The control gear of a battery cart is to be wired on the bench and dropped into its box as one unit. From the box's front wall there are 156 mm to the cable grommets in its floor; the box is 794 mm wide, but its opening only 774. Four M6 threads in the floor, 82 x 730 mm apart, take 8 mm spacers; the front pair is 58 mm from the front wall. The gear is three motor controllers 78 mm wide and a fuse block 58 mm wide (M5, 134 mm apart), a contactor 56 mm wide (M5, 94 mm apart), a 212 mm mounting rail (M4, 198 mm apart) and a 140 x 110 mm circuit board on six M3 screws, in a 65 x 100 mm grid. Feet reach 148 mm across. Damp air and vibration; 20 a year.

The gear has to fit side by side along the box. Its widths add up to 670 mm, so a plate 754 mm long holds everything with room for the fixing screws at the ends, and passes the opening with 10 mm to spare at each end. The width is 150 mm: it carries the 148 mm feet and fits the 156 mm in front of the grommets.

It is laser-cut from 5 mm S235. Every unit screws into a thread in the plate, because nuts underneath could not be reached once it lies on 8 mm spacers. Five millimetres give six turns to an M5, and the screw tips stay clear of the floor.

The order is fuse block, contactor, the three controllers at 82 mm pitch, rail, board, which keeps the heavy current at one end and the signals at the other. Four 6.6 mm holes match the floor's threads. Zinc plating protects the plate and leaves the threads usable, where paint would clog them.

CAD program (build123d, mm):

```python
"""Mounting plate. Its origin is the middle of its underside, 78 mm behind the box's front wall; X points to the rear, toward the grommets."""

from build123d import *

ENDS = SIDES = (-1, 1)  # front and rear; near and far
CLEAR = {3: 3.4, 4: 4.5, 5: 5.5, 6: 6.6, 8: 9, 10: 11, 12: 13.5, 16: 17.5}  # ISO 273 clearance holes
MOUNT = (150, 754)
MOUNT_T = 5
MOUNT_SCREWS = [(x, y) for x in (-20, 62) for y in (-365, 365)]
CONTROLLER_YS = (-185, -103, -21)
CONTROLLER_SCREW = 67
CONTACTOR_Y = -255
CONTACTOR_SCREW = 47
FUSE_Y = -321
FUSE_SCREW = 67
DIN_Y = 130
DIN_SCREW = 99
PCB_Y = 295
PCB_HOLES = [(i * 65, j * 50) for i in (-1, 0, 1) for j in (-1, 1)]
UNIT_SCREWS = [(e * x, y) for x, y in (*[(CONTROLLER_SCREW, y) for y in CONTROLLER_YS], (CONTACTOR_SCREW, CONTACTOR_Y), (FUSE_SCREW, FUSE_Y)) for e in ENDS]
DIN_SCREWS = [(0, DIN_Y + s * DIN_SCREW) for s in SIDES]
MOUNT_TAPS = {5: UNIT_SCREWS, 4: DIN_SCREWS, 3: [(x, PCB_Y + y) for x, y in PCB_HOLES]}

with BuildPart() as part:
    with BuildSketch():
        RectangleRounded(*MOUNT, 5)
        with Locations(*MOUNT_SCREWS):
            Circle(CLEAR[6] / 2, mode=Mode.SUBTRACT)
        for d, places in MOUNT_TAPS.items():
            with Locations(*places):
                Circle(d / 2, mode=Mode.SUBTRACT)
    extrude(amount=MOUNT_T)

result = part.part
```
